Beside an X-ray detector stand, a steel back plate 180 mm wide and 830 mm high, with a half-round top and 25 mm lower corners, carries a 215 x 115 x 50 mm power supply and a circuit board whose leads rise 55 mm; this part covers them. From the plate's centre, the supply stands on end with its middle at (0, 265), two M5 spacers 83 mm high stand at (0, -330) and (0, 130), and a 48 mm hose enters from below at x -45, 42 mm in front of the plate. A snap-in emergency stop for a 22.5 mm hole in a 3 mm wall belongs on the front at (40, -150), where staff will hit it in a hurry; indoors, 600 a year.

The cover is deep, rounded and visible, and 600 a year is too few for a large injection mould. Vacuum-formed ABS V0 gives the shape from a simple mould, and its flame rating suits a mains supply inside.

Forming cannot give an even wall: the sheet stretches to about 2.0 times its area, so a 3 mm sheet would average 1.5 mm and leave the stop loose. The order therefore calls for 6 mm sheet, which averages 3 mm, pushed into the mould by a plug so that the front keeps at least 3 mm, and for the backs of the front's three holes to be faced down to 3 mm, 30 mm across. The model draws the wall as an even 3 mm.

It follows the plate's outline and is 86 mm deep, so its 3 mm front rests on the 83 mm spacers and two M5 screws hold it. The rim stays 0.5 mm off the plate, which lets the front seat first. The sides lean 3 degrees to leave the mould, and a 12 mm front radius helps the sheet reach the edge. Even with the lean, the supply's upper corners clear the half-round top.

Four openings are cut after forming: two 5.5 mm screw holes, the 22.5 mm hole for the stop, whose catches need this 3 mm wall, and a slot 50 mm wide in the lower end for the hose, 1 mm clear at its sides and front. The slot only guides the hose, and with nothing on the plate to hold it, its weight and pull would come on the leads inside. So the hose must run on 40 mm inside the cover, and the plate's designer is asked for a packer behind it, 48 mm wide, 45 mm long and 18 mm thick, screwed on flush with the plate's lower edge, with a band clip that passes through it and round the hose. A clip with feet at both sides would not fit, since only about 16 mm lie between the hose and the cover's side.

A closed hole would have to be threaded on the hose before the clip is closed. The slot is open to the rim, so the cover goes on straight from the front, over the clipped hose. The packer fills the slot behind the hose, and the gaps left beside it are under 9 mm, too small for a finger. The plate still lacks the packer and its clip. Without them the hose hangs on its leads, and the slot leaves about 18 mm open behind it, enough for a finger to enter a housing with mains inside, so the cover must not go into use until both are fitted.

The model, in build123d:

```python
"""Hose duct."""

import math
from functools import cache
from typing import NamedTuple
from build123d import *

X, Y, Z = Vector(1, 0, 0), Vector(0, 1, 0), Vector(0, 0, 1)
CUT = Mode.SUBTRACT


def facing(at, way, across=None):
    """A place whose z points along way."""
    return Plane(origin=at, z_dir=way, x_dir=across or (Y if abs(Vector(way).X) > 0.9 else X - Vector(way) * Vector(way).X)).location


def ring_of(count, radius, start=0):
    """Points evenly spaced on a circle."""
    return [(radius * math.cos(a := math.radians(start + 360 * k / count)), radius * math.sin(a)) for k in range(count)]


class Screws(NamedTuple):
    """A pattern of like screws. Each place lies under a head, with the shank toward -z; grip is what they clamp."""
    standard: str
    d: float
    length: float
    grip: float
    places: tuple

    def moved(self, *frames):
        return self._replace(places=tuple(frame * at for frame in frames for at in self.places))

    def seen_from(self, frame):
        return self.moved(frame.inverse())


def screws(standard, d, length, grip, way, points):
    return Screws(standard, d, length, grip, tuple(facing(point, -Vector(way)) for point in points))


BUTTON = "ISO7380"
SUNK = "ISO10642"
CLEARANCE = {2.9: 3.4, 3: 3.4, 4: 4.5, 4.2: 4.5, 5: 5.5, 6: 6.6, 8: 9, 10: 11, 12: 13.5}
HEAD_D = {2.9: 5.5, 3: 5.5, 4: 7, 4.2: 8, 5: 8.5, 6: 10, 8: 13, 10: 16, 12: 18}
WASHER = {4: (4.3, 9, 0.8), 6: (6.4, 12, 1.6), 10: (10.5, 20, 2), 12: (13, 24, 2.5)}
HOSE_D = 48
LONG_SPACER = 83
CEILING = 2990
RAIL_H = 95
SHOE_H = 25
BRIDGE_Y = -145
BRIDGE_DROP = 105
X_POSE, Y_POSE, Z_POSE = 260, 465, 450  # where the ceiling's X-ray tube stands; it does not shape this cover
RAILS = Pos(-280, -270, CEILING - SHOE_H - RAIL_H)
BRIDGE = RAILS * Pos(X_POSE, 0, -BRIDGE_DROP)
FRAME_T = 12
LIP_Z = 19
CARRIAGE = BRIDGE * Pos(0, BRIDGE_Y + Y_POSE, -LIP_Z)
SECTION_R, SECTION_STEP, SECTION_L, SECTION_WALL, WIPER_T = 77.5, 12.5, 810, 4, 6
RADIUS = [SECTION_R - k * SECTION_STEP for k in range(4)]
SECTIONS = [CARRIAGE * Pos(0, 0, -k * Z_POSE / 3 - min(k, 1) * WIPER_T) * Rot(0, 0, 30 + 60 * k) for k in range(4)]
LENGTH = [SECTION_L + max(k - 1, 0) * WIPER_T for k in range(4)]
SYNC_ANGLE = 146
SYNC_R = 9.5
SYNC_RISE = 3.75
SYNC_ROPE = 1.2
EYELET_Z = -30
ROPE_TAB_T = 3
SYNC_PULLEY = lambda k: Rot(0, 0, SYNC_ANGLE) * facing((RADIUS[k] - SECTION_WALL - 0.1, 0, 30 - LENGTH[k]), -X)
SYNC_LEG = lambda k: (SYNC_PULLEY(k) * Pos(SYNC_R, 0, SYNC_RISE)).position
EYELET = lambda k: Rot(0, 0, SYNC_ANGLE - 60) * facing((RADIUS[k], 0, EYELET_Z), X)
DECK_ANCHOR, TAB_ANCHOR = (tuple(SYNC_LEG(k).rotate(Axis.Z, angle))[:2] for k, angle in ((1, 90), (2, 60)))
ROPE_TAB_SCREW = screws(SUNK, 4, 12, ROPE_TAB_T + WASHER[4][2], -Z, [(*ring_of(3, RADIUS[1] - 4.5)[2], ROPE_TAB_T + WASHER[4][2])])
STOP_BUTTON_D = 22.5
DUCT = (180, 830, LONG_SPACER + 3)
DUCT_WALL = 3  # what 6 mm sheet averages once formed; the front is faced to it behind its holes
DUCT_MOUTH = (-45, 42)
DUCT_SPACERS = [(0, -330), (0, 130)]
DUCT_STOP = Pos(40, -150, DUCT[2])
DUCT_SCREWS = screws(BUTTON, 5, 10, DUCT_WALL, -Z, [(x, y, DUCT[2]) for x, y in DUCT_SPACERS])


def outline(*corners):
    """A closed sketch through (u, v) or (u, v, corner radius); (u, v, "via") is a point on an arc between its neighbours."""
    points, stops = [Vector(*c[:2]) for c in corners], []
    for k, corner in enumerate(corners):
        here, radius = points[k], corner[2] if len(corner) > 2 else 0
        if radius == "via" or not radius:
            stops.append((here, radius == "via"))
            continue
        back, on = (points[k - 1] - here).normalized(), (points[(k + 1) % len(points)] - here).normalized()
        half = math.radians(back.get_angle(on)) / 2
        leg, bulge = radius / math.tan(half), radius / math.sin(half) - radius
        stops += [(here + back * leg, False), (here + (back + on).normalized() * bulge, True), (here + on * leg, False)]
    edges = []
    for (a, a_via), (b, b_via), (c, _) in zip(stops, stops[1:] + stops[:1], stops[2:] + stops[:2]):
        if b_via:
            edges.append(Edge.make_three_point_arc(a, b, c))
        elif not a_via and (b - a).length > 1e-6:
            edges.append(Edge.make_line(a, b))
    face = Face(Wire(edges))
    return face if face.normal_at().Z > 0 else -face


def disc(d, u=0, v=0):
    return Face(Wire.make_circle(d / 2, Plane((u, v, 0))))


def prism(sketch, axis, span, mode=Mode.ADD):
    """Extrudes a sketch along X (drawn in y, z), Y (in x, z) or Z (in x, y)."""
    plane = Plane.YZ if axis is X else Plane.XZ if axis is Y else Plane.XY
    extrude(Pos(axis * min(span)) * (plane * sketch), max(span) - min(span), dir=axis, mode=mode)


def rounds(d, points, axis, span, mode=CUT):
    """Holes, or with Mode.ADD pins, along an axis."""
    prism(Sketch([disc(d, *point) for point in points]), axis, span, mode)


@cache
def hole_shape(*profile):
    return Solid.revolve(Plane.XZ * outline(*profile), 360, Axis.Z)


def cut_holes(places, *profile):
    add([at * hole_shape(*profile) for at in places], mode=CUT)


def clear(*patterns, sunk=0):
    """Clearance holes through the grip; countersunk where the screws are, and counterbored by sunk."""
    for s in patterns:
        r = CLEARANCE[s.d] / 2
        if s.standard == SUNK:
            cut_holes(s.places, (0, 0), (1.12 * s.d, 0), (r, r - 1.12 * s.d), (r, -s.grip), (0, -s.grip))
        elif sunk:
            cut_holes(s.places, (0, sunk), (HEAD_D[s.d] / 2 + 1, sunk), (HEAD_D[s.d] / 2 + 1, 0), (r, 0), (r, -s.grip), (0, -s.grip))
        else:
            cut_holes(s.places, (0, 0.5), (r, 0.5), (r, -s.grip), (0, -s.grip))


def bores(d, places, through):
    cut_holes(places, (0, 0.3), (d / 2, 0.3), (d / 2, -through), (0, -through))


def pillow(sketch, z, radius, draft=3):
    """A drafted block from z[0] up, with its top edge rounded."""
    with BuildPart() as part:
        extrude(Pos(0, 0, z[0]) * sketch, z[1] - z[0], taper=draft)
        fillet(part.faces().sort_by(Axis.Z)[-1].edges(), radius)
    return part.part


@cache
def duct_body(inset):
    w, h = DUCT[0] / 2 - inset, DUCT[1] / 2 - inset
    return pillow(outline((-w, -h, 25 - inset), (w, -h, 25 - inset), (w, h, w), (-w, h, w)), (0.5, DUCT[2] - inset), 12 - inset)


@cache
def make_hose_duct():
    with BuildPart() as part:
        add(duct_body(0))
        add(duct_body(DUCT_WALL), mode=CUT)
        clear(DUCT_SCREWS)
        bores(STOP_BUTTON_D, [DUCT_STOP], DUCT_WALL)
        (x, z), r = DUCT_MOUTH, HOSE_D / 2 + 1  # the hose's slot is open to the rim, so that the cover goes on with the hose in its clip
        prism(outline((x - r, 0), (x + r, 0), (x + r, z), (x, z + r, "via"), (x - r, z)), Y, (-DUCT[1], 20 - DUCT[1] / 2), CUT)
    return part.part


JOINTS, STOPS, LOOPS, COUPLES, FOLLOWERS, SPRINGS, DRIVES, TOOLS, CARRIES, MOUNTED, CABLES = ([] for _ in range(11))


def spot(frame, x=0, y=0, z=0):
    return list((frame * Pos(x, y, z)).position)


def cable(d, finish, *runs):
    """runs: (body, frame, point, point, ...), one after the other."""
    stops = [(body, Vector(spot(frame, *point))) for body, frame, *points in runs for point in points]
    legs = [(b[1] - a[1]) * (b[1] - a[1]).length for a, b in zip(stops, stops[1:])]  # the longer leg sets the way
    ways = [(legs[max(k - 1, 0)] + legs[min(k, len(legs) - 1)]).normalized() for k in range(len(stops))]
    CABLES.append({"d": d, "finish": finish, "through": [[body, list(at), list(way)] for (body, at), way in zip(stops, ways)]})


SECTION_BODIES = ("carriage", "second section", "third section", "column")
ROPE = "steel"


def arc_over(radius, *angles):
    return [(radius * math.cos(math.radians(a)), radius * math.sin(math.radians(a))) for a in angles]


for k, frame, anchor, top in ((1, CARRIAGE, DECK_ANCHOR, FRAME_T), (2, SECTIONS[1], TAB_ANCHOR, ROPE_TAB_SCREW.grip)):
    cable(SYNC_ROPE, ROPE, (SECTION_BODIES[k - 1], frame, (*anchor, top), (*anchor, 0)),
          (SECTION_BODIES[k], SECTIONS[k] * SYNC_PULLEY(k), *((x, y, SYNC_RISE) for x, y in arc_over(SYNC_R, 0, 45, 90, 135, 180))),
          (SECTION_BODIES[k + 1], SECTIONS[k + 1] * EYELET(k + 1), (-2, -25, 4), (0, -4, 3.5), (0, 0, 0), (0, 0, -SECTION_WALL - 3)))

result = make_hose_duct()
```
